- This part closes the gear case of a steered wheel and steadies the upper ends of its shafts.
- Datum: steering axis, z = 0 at the tops of three posts, which stand at (−28, 54), (54, −28) and (−62, −48) and take M5 screws.
- Column at the centre, which turns with the steering: 10 mm, in a 19 × 5 mm bearing. It ends at z = 6.35 with a magnet, which a 30 mm square encoder reads from above.
- Pulley shaft at (−19.7, −68.3): 6 mm, in a 13 × 5 mm bearing.
- Idler pin at (−59.4, 6.2): 8 mm, fixed below, ends at z = 5.9.
- Motor pinions at (−96, 10) and (10, −96): 11 mm bosses that turn, up to z = 3.5, with smaller end screws up to z = 6.5.
- A bumper bracket lifts past at x = −107 to −77, y above 44.5, and at the same place with x and y exchanged.
- Radial load: about 150 N at column and idler pin.
- Four needed each year.

The magnet's height fixes the upper face, so 6.35 mm plate brings the encoder down right over the column. It also leaves 1.35 mm above each 5 mm bearing seat as a shoulder. Both seats open downward, so the plate goes on with its bearings already in it.

The outline is a taut line round the posts and the two pinions, with a hollow at each side where the bumper bracket passes. The loads are small, so eight windows take out weight and leave ribs between the posts and the bearings.

The blank, of 6061, is laser-cut. Seats and pin hole are then bored and reamed on the mill, because the gears' centres depend on them. The idler pin gets an 8.05 mm hole, so the plate slides over it. The pinions turn in 13 mm holes, at least 1 mm clear. The two outermost windows open into these holes over a third of their rims, which does no harm, as nothing bears there. Two M3 threads at (17, −17) and (−17, 17) hold the encoder's guard.

The part in CadQuery (millimetres):

```python
"""Module top plate."""

import math
import cadquery as cq

TUBE_W = 25.4
THICK = 6.35
M5_HOLE = 5.5
TIGHT = 0.012
BEARINGS = {  # bore, inner ring, outside, width
    "626": (6, 10.2, 19, 6), "686": (6, 8.4, 13, 5), "696": (6, 8.9, 15, 5), "608": (8, 12.5, 22, 7),
    "6800": (10, 12.9, 19, 5), "R6": (9.525, 14, 22.225, 7.14), "turret": (80, 87, 100, 10)}
MODULE = 1.27
HALF = 304.8
TRACK = 476.25
EDGE = HALF - TRACK / 2
RAIL_LINE = EDGE - TUBE_W / 2
POSTS = ((-28, RAIL_LINE), (RAIL_LINE, -28), (-62, -48))
PINION_Z = 14
IDLER_Z = 44
FIRST_Z = 50
STEER_Z = 50
STEER_CENTRES = 71.1
DRIVE_ANGLE, STEER_ANGLE = 174, -84
MOTOR_R, IDLER_R = MODULE * (PINION_Z + 2 * IDLER_Z + FIRST_Z) / 2, MODULE * (IDLER_Z + FIRST_Z) / 2
STEER_MESH = MODULE * (PINION_Z + STEER_Z) / 2
SHAFT_ANGLE = STEER_ANGLE - math.degrees(math.acos((MOTOR_R**2 + STEER_CENTRES**2 - STEER_MESH**2) / (2 * MOTOR_R * STEER_CENTRES)))
PINION_WINDOW = 13
PIN_SLIP = 8.05
HANGER_ROOM = (-70, 73, 30)  # middle and radius of the hollow in the upper plates' edge that a bumper hanger passes
ENCODER_SCREW = 17


def polar(r, angle):
    return r * math.cos(math.radians(angle)), r * math.sin(math.radians(angle))


DRIVE_AT, STEER_AT = polar(MOTOR_R, DRIVE_ANGLE), polar(MOTOR_R, STEER_ANGLE)
IDLER_AT, SHAFT_AT = polar(IDLER_R, DRIVE_ANGLE), polar(STEER_CENTRES, SHAFT_ANGLE)
SIDES = (-1, 1)


def tangents(rounds):
    """For each (x, y, r), taken anticlockwise, the directions in which a taut line meets and leaves it; r < 0 is a hollow."""
    leave = [math.atan2(b[1] - a[1], b[0] - a[0]) - math.acos((a[2] - b[2]) / math.dist(a[:2], b[:2])) for a, b in zip(rounds, [*rounds[1:], rounds[0]])]
    return [(leave[k - 1], leave[k - 1] + (leave[k] - leave[k - 1]) % math.copysign(math.tau, c[2])) for k, c in enumerate(rounds)]


def rim(circle, angle):
    return circle[0] + circle[2] * math.cos(angle), circle[1] + circle[2] * math.sin(angle)


def taut_outline(*rounds):
    """The outline of a line drawn taut round circles."""
    turns = tangents(rounds)
    line = cq.Workplane("XY").moveTo(*rim(rounds[-1], turns[-1][1]))
    for circle, (meet, leave) in zip(rounds, turns):
        line = line.lineTo(*rim(circle, meet)).threePointArc(rim(circle, (meet + leave) / 2), rim(circle, leave))
    return line.close()


def holes(body, d, points, depth=THICK):
    """Holes upward from the lower face: through all, or to a depth."""
    return body.pushPoints(points).circle(d / 2).cutBlind(depth)


HOLLOWS = (*HANGER_ROOM[:2], -HANGER_ROOM[2]), (*HANGER_ROOM[1::-1], -HANGER_ROOM[2])
GUARD_HOLES = [(s * ENCODER_SCREW, -s * ENCODER_SCREW) for s in SIDES]


def bearing_seat(body, size, at):
    """In the lower face; its shoulder bears on the outer ring only."""
    _, _, seat, deep = BEARINGS[size]
    body = holes(body, seat - 2, [at])
    return holes(body, seat - TIGHT, [at], deep)


plate = taut_outline((*POSTS[1], 9), (12, 12, 16), (*POSTS[0], 9), HOLLOWS[0], (*DRIVE_AT, 26), (*POSTS[2], 11), (*STEER_AT, 26), HOLLOWS[1]).extrude(THICK)
for window in (((-29, 44), (-66, 29), (-50, 14), (-27, 14)), ((-24, -4), (-49, -3), (-56, -38)), ((-16, -14), (-50, -46), (-19, -55)), ((-58, -4), (-98, -6), (-65, -38)),
               ((-7, -22), (-9, -56), (10, -78), (26, -52)), ((20, -29), (44, -30), (33, -52)), ((-88, 22), (-106, 29), (-115, 6), (-107, 4)), ((22, -88), (4, -107), (6, -115), (29, -106))):
    plate = plate.cut(cq.Workplane("XY").polyline(window).close().extrude(THICK).edges("|Z").fillet(2.5))
plate = bearing_seat(plate, "6800", (0, 0))
plate = bearing_seat(plate, "686", SHAFT_AT)
plate = holes(plate, PINION_WINDOW, [DRIVE_AT, STEER_AT])
plate = holes(plate, PIN_SLIP, [IDLER_AT])
plate = holes(plate, M5_HOLE, POSTS)
plate = holes(plate, 3, GUARD_HOLES)

result = plate
```
